- The inner side plate of a baler model's pickup. The pickup hangs on the wheel axle and swings from 14 degrees down to 6 degrees up.
- Datum: the axle's centre, on the plate's inner face.
- Axle: 2.5 mm, turning.
- Tine reel: a 2.5 mm journal, 29.9 mm ahead and 2.6 mm above, ending 2.0 mm outboard.
- Stripper: a U-shaped band round the reel, open to the rear, ending at the inner face. Inside radius 11.0 mm, outside 12.2 mm; its open end is 13.2 mm behind the reel's centre. Its two legs spread toward that end, by 1 degree each.
- Hold-down comb: a rail 4.4 mm long and 2 mm high in section, centred 67 mm ahead and 21 mm above, ending 1.5 mm outboard.
- The feeder's trough begins 13.5 mm ahead of the axle, from 15.9 mm above it.
- Load: 10 N down on the rail's end.
- Never oiled. 10,000 a year.

The comb's rail hangs far out in front, and that sets the material. The arm leaves the side sheet about 25 mm behind the rail, so 10 N gives 253 N mm. On a section 3 mm high and 2.7 mm thick that is 62 MPa: too much for ABS, easy for die-cast zinc.

The rest is a flat sheet 1.5 mm thick, parted on its inner face. It covers the end of the stripper and runs back in a 7 mm strip to the axle. Both bearings are 2.7 mm holes, with 0.2 mm of play for dry running.

The stripper needs a seat that also sets its shape. A U-shaped rib, 1.5 mm high, fits inside the band with 0.05 mm to spare, and the two are glued. The arm ends in a frame with a 4.5 x 2.1 mm window for the rail, also glued.

At the top of its swing the sheet's rear edge comes within 1.5 mm of the trough.

CAD program (FreeCAD, mm):

```python
"""Near cheek. The origin is on the axle's centre, 33 mm outboard of the inner face; x runs to the rear, z up."""

from math import cos, radians, sin, tan

import FreeCAD as App
import Part
from FreeCAD import Vector

DRAFT = 1
SLOPE = tan(radians(DRAFT))
SHAFT_BEARING = 2.7
SPUR_MODULE, SPUR_TEETH, REEL_ANGLE = 1, 30, 175
REEL = (SPUR_MODULE * SPUR_TEETH * cos(radians(REEL_ANGLE)), SPUR_MODULE * SPUR_TEETH * sin(radians(REEL_ANGLE)))
PICKUP_Y, CHEEK, BAND_R, BAND, DECK = 33, 1.5, 12.2, 1.2, 13.2
COMB, COMB_RAIL = (-67, 21), (4.4, 2)
ARM_WIDTH, ARM_DEPTH = 3, 2.7  # the arms that carry the comb
OUTWARD = Vector(0, -1, 0)


def point(x, z):
    return Vector(x, PICKUP_Y, z)


def side(wire, depth):
    """The inner face of the cheek, drawn in (x, z); extrudes outward, to -y."""
    return Part.Face(wire).extrude(OUTWARD * depth)


def polygon(points, depth):
    corners = [point(x, z) for x, z in points]
    return side(Part.makePolygon(corners + corners[:1]), depth)


def disc(r, centre, depth):
    return Part.makeCylinder(r, depth, point(*centre), OUTWARD)


def edges_along_y(shape):
    return [e for e in shape.Edges if abs(e.tangentAt(e.FirstParameter).y) > 0.99]


def bar(width, a, b, depth):
    """A strip with round ends through the points."""
    a, b = point(*a), point(*b)
    end = (b - a).normalize() * (width / 2)
    edge = Vector(-end.z, 0, end.x)
    outline = [
        Part.LineSegment(a + edge, b + edge),
        Part.Arc(b + edge, b + end, b - edge),
        Part.LineSegment(b - edge, a - edge),
        Part.Arc(a - edge, a - end, a + edge),
    ]
    return side(Part.Wire([c.toShape() for c in outline]), depth)


def band(r, depth):
    """A U round the reel, open to the rear; its legs spread as the stripper's do, by the draft of the stripper's mould."""
    x, z = REEL
    block = polygon([
        (x + DECK, z + r + DECK * SLOPE),
        (x - r, z + r - r * SLOPE),
        (x - r, z - r + r * SLOPE),
        (x + DECK, z - r - DECK * SLOPE),
    ], depth)
    front = [e for e in edges_along_y(block) if e.CenterOfMass.x < x]
    return block.makeFillet(r - 0.1, front)


def comb_rail(play):
    length, height = COMB_RAIL[0] + 2 * play, COMB_RAIL[1] + 2 * play
    corner = Vector(COMB[0] - length / 2, PICKUP_Y - ARM_DEPTH, COMB[1] - height / 2)
    return Part.makeBox(length, ARM_DEPTH, height, corner)


# a side of the pickup, which hangs on the axle
sheet = polygon([(-18, 10), (-18, 24), (-42, 13), (-38, 5)], CHEEK)
top = max(edges_along_y(sheet), key=lambda e: e.CenterOfMass.z)
sheet = sheet.makeFillet(1, [top])

cheek = (
    disc(BAND_R + 0.5, REEL, CHEEK)
    .fuse(band(BAND_R + 0.2, CHEEK))
    .fuse(bar(7, REEL, (0, 0), CHEEK))
    .fuse(sheet)
)
for centre in [(0, 0), REEL]:
    cheek = cheek.cut(disc(SHAFT_BEARING / 2, centre, CHEEK))

arm = (
    bar(ARM_WIDTH, (-34, 9.6), (COMB[0] + 3, COMB[1] - 0.8), ARM_DEPTH)
    .fuse(comb_rail(1.3))
    .cut(comb_rail(0.05))
)

# seat of the stripper
seat = band(BAND_R - BAND - 0.05, -1.5).cut(band(BAND_R - BAND - 1.2, -1.5))

result = cheek.fuse(arm).fuse(seat).removeSplitter()
Part.show(result)
```
